- Carries the belt-driven input shaft of a robot's wrist joint and closes the reducer. Datum: outer face of the fork's cheek, plus outward.
- Cheek: 6 mm thick, 45 H7 bore, with an O-ring in a 49 mm step at its mouth. The reducer's case continues the same bore inward.
- Screws: eight M4 on a 60 mm circle, first at 22.5°, through the cheek into the case.
- Bearings: a 608 (8 × 22 × 7) from −1 to +6, a 688 (8 × 16 × 5) from −11 to −6. A 1 mm shim lies outside the 688's outer ring. A 10.4 mm spacer turns between them.
- Belt: 110 N at +10.5. Shaft thrust: 50 N either way.
- Room inside: a turning rim 44 mm across ends at −10, the wave generator at −12.
- Room outside: the pulley begins at +4, with a hollow 28 mm across reaching to +7.
- 300 a year.

The wave generator must run true to its reducer, so one piece should hold both bearings and centre itself in the case. I turn it from 6061-T6, with the inner seat and the spigot in one chucking.

The spigot is 44.98 mm across and 9 mm long. It fills the 6 mm cheek and goes 3 mm into the reducer, lining the two up. Beyond that only a 29 mm nose continues to −11, inside the turning rim.

The belt pulls outside both bearings. With 11 mm between their middles, the outer one carries 110 × 19 / 11 = 190 N and the inner one 80 N, which is why the larger bearing stands next to the pulley. Its seat runs out into a 26 mm collar that stands 3 mm above the flange and reaches into the pulley's hollow, to +6. The shim rests on a shoulder at −5.

A 68 mm flange, 3 mm thick, squeezes the O-ring and takes the eight screws.

The part in build123d (millimetres):

```python
"""Input cap."""

import math
from collections import namedtuple
from build123d import *

LEAD_IN = 0.5
DRILL_POINT = 140
SEAL_LEAD_IN = (20, 2)  # degrees, length: at a bore that an O-ring is pushed into
PITCH = {3: 0.5, 4: 0.7, 5: 0.8, 6: 1, 8: 1.25, 10: 1.5}
CLEAR = {3: 3.4, 4: 4.5, 5: 5.5, 6: 6.6, 8: 9, 10: 11, 16: 17.5}


def ring(pcd, count, start=0, centre=(0, 0)):
    """Evenly spaced points on a pitch circle."""
    return [polar(pcd / 2, start + 360 * k / count, centre) for k in range(count)]


def polar(radius, angle, centre=(0, 0)):
    return centre[0] + radius * math.cos(math.radians(angle)), centre[1] + radius * math.sin(math.radians(angle))


Wave = namedtuple("Wave", "case flexspline bearing generator case_ring out_ring out_screw ratio grams")
WAVES = {
    "J4": Wave([(36.5, 5), (45, 5), (45, 22), (55, 22), (55, 40), (43.98, 40), (43.98, 49, -0.5), (19.3, 49), (19.3, 43), (31.3, 43), (31.3, 21), (36.5, 21), (36.5, 19), (43, 19), (43, 7), (36.5, 7)],
               [(15, 0), (35.98, 0, -0.5), (35.98, 20), (31, 20), (31, 42), (30, 42), (30, 20), (15, 20)], (72.06, 86, 7, 19),
               [(14.5, 21), (19, 21), (19, 31), (29.95, 31), (29.95, 41), (18.98, 41), (18.98, 68, -0.5), (14.5, 68)], (100, 12, 15), (58, 8, 22.5), 5, 50, (900, 520, 160, 330)),
    "J5": Wave([(24.5, 3), (35, 3), (35, 28), (22.5, 28, -0.3), (22.5, 12), (24.5, 12), (24.5, 11), (31, 11), (31, 4), (24.5, 4)],
               [(0, -2), (10.99, -2, -0.5), (10.99, 0), (24, 0), (24, 11.5), (22, 11.5), (22, 24), (21.2, 24), (21.2, 11.5), (0, 11.5)], (48.1, 62, 4, 11),
               [(4, 12), (8, 12), (8, 16.5), (21.15, 16.5, -0.3), (21.15, 22), (4, 22)], (60, 8, 22.5), (35, 10, 0), 4, 80, (330, 170, 80, 70)),
    "J6": Wave([(20.5, 4), (30.98, 4, -0.5), (30.98, 23, -0.5), (19.3, 23), (19.3, 12), (20.5, 12), (20.5, 11), (25, 11), (25, 5), (20.5, 5)],
               [(0, -3), (3.98, -3, -0.5), (3.98, 0), (20, 0), (20, 11.5), (19, 11.5), (19, 22), (18.2, 22), (18.2, 11.5), (0, 11.5)], (40.1, 50, 5, 11),
               [(4, 12), (8, 12), (8, 16.5), (18.15, 16.5, -0.3), (18.15, 21), (4, 21)], (55, 8, 22.5), (17, 6, 30), 4, 50, (250, 115, 45, 50)),
}
BEARINGS = {"688": (8, 10.6, 11, 16, 5), "698": (8, 11.5, 12, 19, 6), "608": (8, 12.5, 13, 22, 7),
            "6805": (25, 28.8, 29.3, 37, 7), "6810": (50, 55, 55.4, 65, 7)}  # ring diameters, width
SEATS = {size: rings[3] + 0.01 for size, rings in BEARINGS.items()}
INPUT_CAP = [(SEATS["688"] / 2, -11, -0.3), (14.5, -11, -0.5), (14.5, -9), (22.49, -9, -0.3), (22.49, 0), (34, 0), (34, 3, -0.5), (13, 3), (13, 6, -0.3),
             (SEATS["608"] / 2, 6, -0.3), (SEATS["608"] / 2, -1), (9.5, -1), (9.5, -2), (6.75, -2), (6.75, -5), (SEATS["688"] / 2, -5)]
WAYS = {"+X": (1, 0, 0), "-X": (-1, 0, 0), "+Y": (0, 1, 0), "-Y": (0, -1, 0), "+Z": (0, 0, 1), "-Z": (0, 0, -1)}


def seat(way, level, at=(0, 0)):
    """The plane that looks along way; level lies on that axis, at on the two others."""
    origin = list(at[:2])
    origin.insert("XYZ".index(way[1]), level)
    return Plane(tuple(origin), x_dir=(0, 1, 0) if way[1] == "X" else (1, 0, 0), z_dir=WAYS[way])


def seats(way, level, points):
    return [seat(way, level, at) for at in points]


def corners(field):
    """A field as a contour."""
    u0, u1, v0, v1, r = field
    return [(u0 + r, v0 + r, r), (u1 - r, v0 + r, r), (u1 - r, v1 - r, r), (u0 + r, v1 - r, r)]


def contour(circles, inset=0):
    """The face inside a row of circles and their common tangents."""
    circles = [(Vector(u, v), r - inset) for u, v, r in circles]
    tangents = []
    for (a, ra), (b, rb) in zip(circles, circles[1:] + circles[:1]):
        outward = (b - a).normalized().rotate(Axis.Z, -math.degrees(math.acos((ra - rb) / (b - a).length)))
        tangents.append((a + outward * ra, b + outward * rb))
    edges = []
    for (p, q), (onward, _) in zip(tangents, tangents[1:] + tangents[:1]):
        edges += [Edge.make_line(p, q), Edge.make_tangent_arc(q, q - p, onward)]
    return Face(Wire(edges))


def chamfered(profile):
    """A profile with its chamfers as corners of their own."""
    points = []
    for before, (r, z, *edge), after in zip(profile[-1:] + profile[:-1], profile, profile[1:] + profile[:1]):
        if edge and edge[0] < 0:
            for other in (before, after):
                share = -edge[0] / math.dist(other[:2], (r, z))
                points.append((r + (other[0] - r) * share, z + (other[1] - z) * share))
        else:
            points.append((r, z, *edge))
    return points


def turned(profile, plane=Plane.XY):
    """A profile revolved about the axis of a plane."""
    points = chamfered(profile)
    with BuildPart() as part:
        with BuildSketch(Plane.XZ) as sketch:
            Polygon(*[p[:2] for p in points], align=None)
            for r, z, radius in (p for p in points if len(p) == 3):
                fillet(sketch.vertices().sort_by_distance((r, z, 0))[0], radius)
        revolve(axis=Axis.Z)
    return plane.location * part.part.solid()


def tube(bore, outside, z0, z1):
    """The profile of a plain ring."""
    return [(bore / 2, z0), (outside / 2, z0), (outside / 2, z1), (bore / 2, z1)]


def prism(circles, plane, height, taper=0, edge=0, inset=0):
    """A contour raised from a plane, with draft and a rounded far edge."""
    with BuildPart() as part:
        extrude(contour(circles, inset), abs(height), dir=(0, 0, 1), taper=taper)
        if edge:
            fillet(part.faces().sort_by(Axis.Z)[-1].edges(), edge)
    solid = part.part.solid()
    return plane.location * (solid if height > 0 else solid.mirror(Plane.XY))


Drilled = namedtuple("Drilled", "planes d depth counterbore", defaults=[None])
Tapped = namedtuple("Tapped", "planes d depth pitch", defaults=[None])
Reamed = namedtuple("Reamed", "planes d depth")
Spotfaced = namedtuple("Spotfaced", "planes d depth")
Slot = namedtuple("Slot", "plane length width depth")
Bored = namedtuple("Bored", "plane steps fits cored eased")
Pocket = namedtuple("Pocket", "plane size radius depth cored")
Faced = namedtuple("Faced", "plane size height spigot", defaults=[8, 0])


def pilot_hole(cut):
    """Diameter and full depth of the drill that opens a hole."""
    if isinstance(cut, Tapped):
        pitch = cut.pitch or PITCH[cut.d]
        return round(cut.d - pitch + 0.01, 1), cut.depth + 2 * pitch
    return (round(cut.d - 0.2, 1), cut.depth + 1) if isinstance(cut, Reamed) else (cut.d, cut.depth + 0.5)


def drill_tip(d):
    return d / 2 / math.tan(math.radians(DRILL_POINT / 2))


def hole_profile(cut):
    if isinstance(cut, Spotfaced):
        return tube(0, cut.d, -cut.depth, 1)
    d, depth = pilot_hole(cut)
    wide, deep = (cut.counterbore or (d, 0)) if isinstance(cut, Drilled) else (cut.d, cut.depth)
    step = [(wide / 2, -deep), (d / 2, -deep)] if deep else []
    return [(0, 1), (wide / 2, 1), *step, (d / 2, -depth), (0, -depth - drill_tip(d))]


def bore_profile(cut):
    points, top = [], 0
    for d, depth in cut.steps:
        angle, length = SEAL_LEAD_IN if d in cut.eased else (45, LEAD_IN)
        points += [(d / 2 + round(length * math.tan(math.radians(angle)), 3), -top), (d / 2, -top - length)] if d in cut.fits else [(d / 2, -top)]
        points.append((d / 2, -depth))
        top = depth
    return [(0, 1), (points[0][0], 1), *points, (0, -top)]


def machine(cuts):
    """Takes machined features out of the part that is being built."""
    for cut in cuts:
        if isinstance(cut, Bored):
            add(turned(bore_profile(cut), cut.plane), mode=Mode.SUBTRACT)
        elif isinstance(cut, Pocket):
            u, v = cut.size
            add(prism(corners((-u / 2, u / 2, -v / 2, v / 2, cut.radius)), cut.plane.offset(-cut.depth), cut.depth + 1), mode=Mode.SUBTRACT)
        elif isinstance(cut, Slot):
            ends = [(side * (cut.length - cut.width) / 2, 0, cut.width / 2) for side in (-1, 1)]
            add(prism(ends, cut.plane.offset(-cut.depth), cut.depth + 1), mode=Mode.SUBTRACT)
        elif isinstance(cut, Faced) and isinstance(cut.size, tuple):
            extrude(Face.make_rect(*cut.size, cut.plane), cut.height, dir=cut.plane.z_dir, mode=Mode.SUBTRACT)
        elif isinstance(cut, Faced):
            r, h = cut.spigot / 2, cut.height
            inside = [(r - LEAD_IN - 1, h + 1), (r, h - LEAD_IN), (r, 0)] if r else [(0, h + 1), (0, 0)]
            add(turned([(cut.size / 2, 0), (cut.size / 2, h + 1), *inside], cut.plane), mode=Mode.SUBTRACT)
        else:
            hole = turned(hole_profile(cut))
            with Locations(*cut.planes):
                add(hole, mode=Mode.SUBTRACT)


def top_of(profile):
    return max(point[1] for point in profile)


def flange_holes(profile, points, screw, thickness=None, counterbore=None):
    """Clearance holes through a flange that lies on z = 0."""
    thickness = thickness or top_of(profile)
    return Drilled(seats("+Z", thickness, points), CLEAR[screw], thickness, counterbore)


INPUT_CAP_CUTS = [flange_holes(INPUT_CAP, ring(*WAVES["J5"].case_ring), 4)]
profile = INPUT_CAP
cuts = INPUT_CAP_CUTS

with BuildPart() as part:
    with BuildSketch(Plane.XZ):
        Polygon(*chamfered(profile), align=None)
    revolve(axis=Axis.Z)
    machine(cuts)

result = part.part
```
